A robot's base keeps its encoder count on a small lithium cell, which someone changes every few years. Please design the lid through which they do it.

The base has a flat round spot, 59 mm in diameter, on an upright wall. Centred in it is a 38 mm opening, with four M3 threads on a 48 mm circle at 45° to the vertical. The wall is 6 mm thick there.

The cell comes out with the lid. It is 14.5 mm in diameter and 33.5 mm long, and sits in an adhesive clip on the lid's inner face. Together they weigh 16 g, the only load. The clip needs a smooth, flat area in the middle.

Nothing should stick out that could catch a sleeve. Dry indoor air, no sealing required. Quantity: 60 a year.

With 16 g to carry and no seal, a flat disc is enough. A hinged or snap-in lid would add parts for a job done every few years.

The disc is 58 mm across, which leaves 0.5 mm all round in the 59 mm spot. It is laser-cut from 5052-H32 sheet and painted. The screws are countersunk so that nothing catches a sleeve. An M3 countersink goes 1.7 mm deep, so the 3.04 mm sheet keeps a straight hole below the cone. Thinner sheet, below 1.7 mm, would let the cone break through.

On the 48 mm circle the 6.7 mm heads leave 1.6 mm to the disc's edge. An M3 × 8 screw gets about 5 mm of thread in the wall.

The middle stays plain for the adhesive clip. Seen from the front, the cell's corners lie 18.3 mm from the centre, so a centred cell passes the 19 mm radius of the opening.

The part in CadQuery (millimetres):

```python
"""Battery hatch."""

import math
import cadquery as cq

CLEAR = {2.5: 2.9, 3: 3.4, 4: 4.5, 5: 5.5, 6: 6.6, 8: 9, 10: 11}
SUNK_HEAD = 2.24  # ISO 10642, times the thread


def ring(pcd, count, start=0):
    return [(pcd / 2 * math.cos(a), pcd / 2 * math.sin(a)) for a in (math.radians(start + 360 * k / count) for k in range(count))]


HATCH_D = 58
HATCH_T = 3.04
HATCH_SCREWS = ring(48, 4, 45)

lid = (
    cq.Workplane("XY")
    .circle(HATCH_D / 2)
    .extrude(HATCH_T)
    .faces(">Z")
    .workplane(origin=(0, 0, HATCH_T))
    .pushPoints(HATCH_SCREWS)
    .cskHole(CLEAR[3], SUNK_HEAD * 3, 90)
)

result = lid
```
